The drive wheel of a robotic mower has an open recess with the axle nut in it, and this part covers it; it must come off for service with a flat tool and stay on over bumps, outdoors. Taking the wheel's axis and outer face as datum, the recess is a six-pointed star, 84.2 mm in radius over its lobes and 72.4 between them, with a floor 12.6 mm deep and 4 mm thick, and the corner between floor and walls is rounded by 1.5 mm. Through that floor go two slots, on opposite lobes, from 78.6 to 81.7 mm out and 8.8 mm wide, the axle's end comes to 0.5 mm below the face, and the cap may stand out 10 mm. Two fit each mower, so 120,000 a year.

Two slots and an open recess suggest a snap fit, which saves screws and comes off with a flat tool. The cap is injection moulded in ASA, which stands sunlight, and is 2.6 mm thick along the axis; measured square to the steep sides of the boss, the spokes and their slots, that leaves about 1.7 mm, which still fills well.

Two hooks reach through the floor and catch 0.7 mm behind it. They are 1.9 mm thick and about 12.6 mm long, so snapping in strains them by 1.5 x 1.9 x 0.7 / 12.6² = 1.3%. A sharp corner where they meet the cap could double that strain at the root and crack it, so the outer corner of each root, which is the stretched one, has a radius of 0.8 mm. That leaves about 1.3 times the strain, or 1.7%, and ASA yields at about 3%. The barbs slope on both sides: the ramp at the tip bends the hook inward as the cap is pushed in, the one behind draws the cap home and lets go when it is prised. A slide in the mould forms each barb.

The face is a shallow dish with six spokes that follow the star, slotted so that the wheel shows through. Round the axle it rises into a six-sided boss, 4 mm proud, whose inside clears the axle's end by 1.9 mm.

The part in build123d (millimetres):

```python
"""Wheel cap."""

import math
from functools import cache
from build123d import *

WEB_Z, WEB, STAR_R, STAR_FLAT, HOOK_R = -12.6, 4, 84, 72, 80
CAP_SLOT = [(10, -4, 1), (44, -4, 1), (44, 4, 1), (10, 4, 1)]


def tan(degrees):
    return math.tan(math.radians(degrees))


def rectangle(x0, x1, y0, y1, r=0):
    return [(x0, y0, r), (x1, y0, r), (x1, y1, r), (x0, y1, r)]


def polar(r, degrees):
    return r * math.cos(math.radians(degrees)), r * math.sin(math.radians(degrees))


def outline(corners, z=0, grow=0):
    """The closed wire through corners (x, y, radius) at height z, grown outward."""
    points, count = [Vector(c[0], c[1], z) for c in corners], len(corners)
    sense = math.copysign(1, sum(points[k - 1].cross(points[k]).Z for k in range(count)))
    ways = [(points[k] - points[k - 1]).normalized() for k in range(count)]
    runs = []
    for k, corner in enumerate(corners):
        a, b = ways[k], ways[(k + 1) % count]
        out = Vector(a.Y + b.Y, -a.X - b.X) * (sense / (1 + a.dot(b)))
        point, turn = points[k] + out * grow, math.atan2(a.cross(b).Z * sense, a.dot(b))
        if len(corner) > 2 and corner[2] and abs(turn) > 1e-4:
            r = max(corner[2] + math.copysign(1, turn) * grow, 0.4)
            leg = r * math.tan(abs(turn) / 2)
            runs.append((point - a * leg, point + (b - a).normalized() * (r / math.cos(turn / 2) - r), point + b * leg))
        else:
            runs.append((point,))
    edges = []
    for run, following in zip(runs, runs[1:] + runs[:1]):
        edges += [Edge.make_three_point_arc(*run)] if len(run) > 1 else []
        edges.append(Edge.make_line(run[-1], following[0]))
    return Wire(edges)


def ruled(*wires):
    return Solid.make_loft(list(wires), ruled=True)


def prism(corners, z0, z1, grow=0, draft=0):
    """The outline from z0 to z1, narrowing toward z1 by the draft angle."""
    if not draft:
        return Solid.extrude(Face(outline(corners, z0, grow)), (0, 0, z1 - z0))
    return ruled(outline(corners, z0, grow), outline(corners, z1, grow - abs(z1 - z0) * tan(draft)))


def section(profile):
    """A sketch of corners (r, z, radius) in the XZ plane."""
    return Face(Plane.XZ * outline(profile))


def turned(profile, at=(0, 0, 0)):
    return Pos(*at) * Solid.revolve(section(profile), 360, Axis.Z)


def ring_of(shape, count, start=0):
    return [Rot(0, 0, start + 360 * k / count) * shape for k in range(count)]


FORWARD = Plane.XZ  # outlines in (x, z), heights along -y


def star(notch_r=2):
    corners = []
    for k in range(6):
        corners += [(*polar(STAR_R, 60 * k - 14), 2), (*polar(STAR_R + 0.6, 60 * k), 80), (*polar(STAR_R, 60 * k + 14), 2), *((*polar(STAR_FLAT + 1, 60 * k + a), notch_r) for a in (20, 40))]
    return corners


DISH = Location((32, 0, -6), (0, -5.5, 0))  # the cap's face along a spoke


@cache
def cap_form():
    """Dish, six valleys between the spokes, a slot in each spoke, and the boss."""
    dish = turned([(0, -6), (32, -6), (84, -1), (110, -1), (110, -40), (0, -40)])
    valley = ruled(outline([(56, -4.5, 2), (92, -19, 1), (92, 19, 1), (56, 4.5, 2)], -10), outline([(37, -5, 2), (94, -35, 1), (94, 35, 1), (37, 5, 2)], 0))
    slot = DISH * ruled(outline(CAP_SLOT, -3.8), outline(rectangle(3, 48.5, -8.5, 8.5, 3), 1))
    hexagon = lambda r: [(*polar(r, 60 * k), r / 2.2) for k in range(6)]
    boss = ruled(outline(hexagon(34.5), -7), outline(hexagon(23), 4))
    return dish.cut(*ring_of(valley, 6, 30), *ring_of(slot, 6)) + boss.fillet(5, boss.faces().sort_by(Axis.Z)[-1].edges())


back = WEB_Z - WEB
with BuildPart() as cap:
    blank = prism(star(), WEB_Z - 0.2, 10, -0.3)
    add(cap_form() & blank.chamfer(1, None, blank.faces().sort_by(Axis.Z)[0].edges()))  # its lowest edge clears the corner of the wheel's recess
    add(Pos(0, 0, -2.6) * cap_form(), mode=Mode.SUBTRACT)
    add(ring_of(DISH * prism(CAP_SLOT, -3, -8, -0.3, 7), 6), mode=Mode.SUBTRACT)  # the wheel shows through the slots
    # Snap hooks, rounded at the root where snapping in stretches them; their ramps draw the cap home and let go when it is prised off
    hook = [(HOOK_R - 0.2, -3), (HOOK_R + 2.7, -3), (HOOK_R + 2.7, -3.7), (HOOK_R + 1.7, -3.8, 0.8), (HOOK_R + 1.55, back), (HOOK_R + 2.4, back - 0.5), (HOOK_R + 2.35, back - 0.9), (HOOK_R + 0.9, back - 3.5), (HOOK_R + 0.1, back - 3.5)]
    add(ring_of(FORWARD * prism(hook, -5, 5) & prism(rectangle(HOOK_R - 2, HOOK_R + 4, -4.1, 4.1), -2, -22, 0, 0.6), 2))

result = cap.part
```
